Seal one exhaust port of a diesel's iron cylinder head against the flange of its iron manifold, both faces being milled flat. From the centre of the port, which is 28 mm in bore on both sides, two M8 bolts stand at 38 mm left and 38 mm up, and at 38 mm right and 38 mm down; the gas is at some 500 °C (an estimate) and about 0.1 bar, and the manifold's end flanges slide up to 0.6 mm on the head as they heat. Each engine has three such ports in a row, so 600 gaskets are needed a year.

Heat decides the material: fibre jointing would char at a port with gas near 500 °C, so the gasket is 0.5 mm sheet of stainless steel 304. The laser cuts it flat, and 600 a year need no cutting die.

Each port has its own gasket. A single strip over all three would be dragged along by the end flanges as they slide.

The outline is a disc of 54 mm with an ear of 10 mm radius round each bolt. The hole for the gas is 29 mm, which leaves a sealing ring 12.5 mm wide. The two bolt holes are 9 mm, so the sheet can shift 0.5 mm on its M8 bolts. The gas hole is 0.5 mm larger than the port all round, so even then its edge does not cover the head's port.

A flat sheet would not seal reliably. Two M8 bolts at some 17 kN each press its 3,700 mm² with about 9 N/mm², and plain stainless steel needs some 180 N/mm² to bed into milled iron. So a bead 3 mm wide and 0.3 mm high is pressed into it on a circle of 42 mm round the gas hole, with a simple ring tool. The bolts' 34 kN can load that line, 132 mm long, with some 250 N per mm, and a few tens press the bead flat, so that it springs back against both faces all round the port while the sheet beside it takes the rest.

The model, in FreeCAD:

```python
"""Exhaust gasket."""

import math

import FreeCAD as App
import Part
from FreeCAD import Vector


def polar(r, angle, about=(0, 0)):
    a = math.radians(angle)
    return Vector(about[0] + r * math.cos(a), about[1] + r * math.sin(a), 0)


CLEAR = {8: 9}
GASKET_T = 0.5
EXHAUST_PORT_D = 28
EXHAUST_EARS = [(-38, 38), (38, -38)]
BEAD_D, BEAD_W, BEAD_H = 42, 3, 0.3  # as it leaves the ring tool; the bolts press it flat


def band(*wheels):
    """The face inside a band drawn round wheels (centre, radius), listed anticlockwise."""
    pairs, edges = list(zip(wheels, wheels[1:] + wheels[:1])), []
    normals = [math.degrees(math.atan2(b[1] - a[1], b[0] - a[0]) - math.acos((r - s) / math.dist(a, b)))
               for (a, r), (b, s) in pairs]
    for k, ((a, r), (b, s)) in enumerate(pairs):
        on, off = normals[k - 1], normals[k]
        middle = on + (off - on) % 360 / 2
        edges.append(Part.Arc(polar(r, on, a), polar(r, middle, a), polar(r, off, a)).toShape())
        edges.append(Part.LineSegment(polar(r, off, a), polar(s, off, b)).toShape())
    return Part.Face(Part.Wire(edges))


def holes(d, spots):
    return [Part.makeCylinder(d / 2, GASKET_T, Vector(x, y, 0)) for x, y in spots]


def exhaust_flange():
    upper, lower = EXHAUST_EARS
    return band((upper, 10), ((0, 0), 27), (lower, 10), ((0, 0), 27))


def bead(level):
    """The ridge that stands on this level, all round the gas hole."""
    inner, outer = (Vector((BEAD_D + side * BEAD_W) / 2, 0, level) for side in (-1, 1))
    crown = Vector(BEAD_D / 2, 0, level + BEAD_H)
    section = Part.Wire([Part.Arc(inner, crown, outer).toShape(), Part.LineSegment(outer, inner).toShape()])
    return Part.Face(section).revolve(Vector(0, 0, 0), Vector(0, 0, 1), 360)


def make_exhaust_gasket():
    sheet = exhaust_flange().extrude(Vector(0, 0, GASKET_T))
    sheet = sheet.cut(holes(EXHAUST_PORT_D + 1, [(0, 0)]) + holes(CLEAR[8], EXHAUST_EARS))
    return sheet.cut(bead(0)).fuse(bead(GASKET_T))  # hollow below, ridge above


result = make_exhaust_gasket()
Part.show(result)
```
